On the inner side of each robot wheel, the axle's end, its nut and the motor lead stick out of a steel leg. Design what shields them from knocks and mop water; it comes off at every wheel change.

Take the wheel's axis at the leg's face as datum. The leg is 64 mm wide, rounded below the axis at 32 mm radius, and flat up to 68 mm above it. The nut is 24 mm across flats and 8 high, and the axle ends 11 mm out. From there the 7 mm lead runs out to 32 mm, turns up to 36 mm above the axis, then leans back at 45 degrees into a 13 mm slot whose lower end is 42.5 mm up. The lead must not be squeezed. The leg can be tapped. Four to a robot, 200 a year.

The lead decides the depth. Its outer side lies 35.5 mm from the leg, so a cover 39 mm deep with a 2 mm wall leaves 1.5 mm. In width, 46 mm outside gives 42 inside, ample for the nut's 28 mm corners, and stays on the leg. It runs from 23 below the axis to 77 above, past the place where the lead enters the slot. Above 68 mm the leg bends away at 35 mm outer radius, so the rim's top stands up to 1.2 mm off it, and the slot is open toward the wheel. Mop water can get in at both, and a cup closed below would hold it, so the rim has a notch 6 mm wide and 3 mm deep at its lowest point to let it out.

A closed, rounded cup with inner posts would need a mould, which 200 a year doesn't justify. It is sintered in PA12, which takes knocks.

Two 12 mm posts stand 31 mm above the axis and 14 to each side. They clear the nut below and leave 16 mm between them for the lead. Each is bored 8.5 mm from outside down to a 4 mm floor, so the M4 heads sit deep inside. The outer edges are rounded at 12 mm, so that the cover glances off what it touches. The posts end at that rounding: if they rose to 37 mm all round, a sharp ridge would stand up to 2 mm proud at the outer side of each, where the rounding is already down to 34.9 mm.

The model, in CadQuery:

```python
"""Lead cover. The leg's face is z = 0 and z points away from it; y is the height above the floor, with the wheel's axis at x = 0, y = 85."""

import cadquery as cq

CLEAR = {2.5: 2.9, 3: 3.4, 4: 4.5, 5: 5.5, 6: 6.6, 8: 9}  # ISO 273 medium
WHEEL_D = 170
AXLE_Z = WHEEL_D / 2
LEAD_COVER_W, LEAD_COVER_DEEP, LEAD_COVER_TOP = 46, 39, 162
LEAD_COVER_SCREWS = [(14, 116), (-14, 116)]

foot = AXLE_Z - LEAD_COVER_W / 2


def rounded(inset):
    return (
        cq.Workplane("XY", origin=(0, (foot + LEAD_COVER_TOP) / 2, 0))
        .box(
            LEAD_COVER_W - 2 * inset,
            LEAD_COVER_TOP - foot - 2 * inset,
            LEAD_COVER_DEEP - inset,
            centered=(True, True, False),
        )
        .edges("|Z")
        .fillet(20 - inset)
        .faces(">Z")
        .edges()
        .fillet(12 - inset)
    )


posts = cq.Workplane("XY").pushPoints(LEAD_COVER_SCREWS).circle(12 / 2).extrude(LEAD_COVER_DEEP)
room = rounded(2).cut(posts)  # the room is cut out round the posts, so they end at the outer rounding

cover = (
    rounded(0)
    .cut(room)
    .copyWorkplane(cq.Workplane("XY", origin=(0, 0, LEAD_COVER_DEEP)))
    .pushPoints(LEAD_COVER_SCREWS)
    .cboreHole(CLEAR[4], 8.5, LEAD_COVER_DEEP - 4)
)
cover = cover.cut(cq.Workplane("XY", origin=(0, foot, 0)).box(6, 6, 6))  # drain notch, 3 deep from the rim

result = cover
```
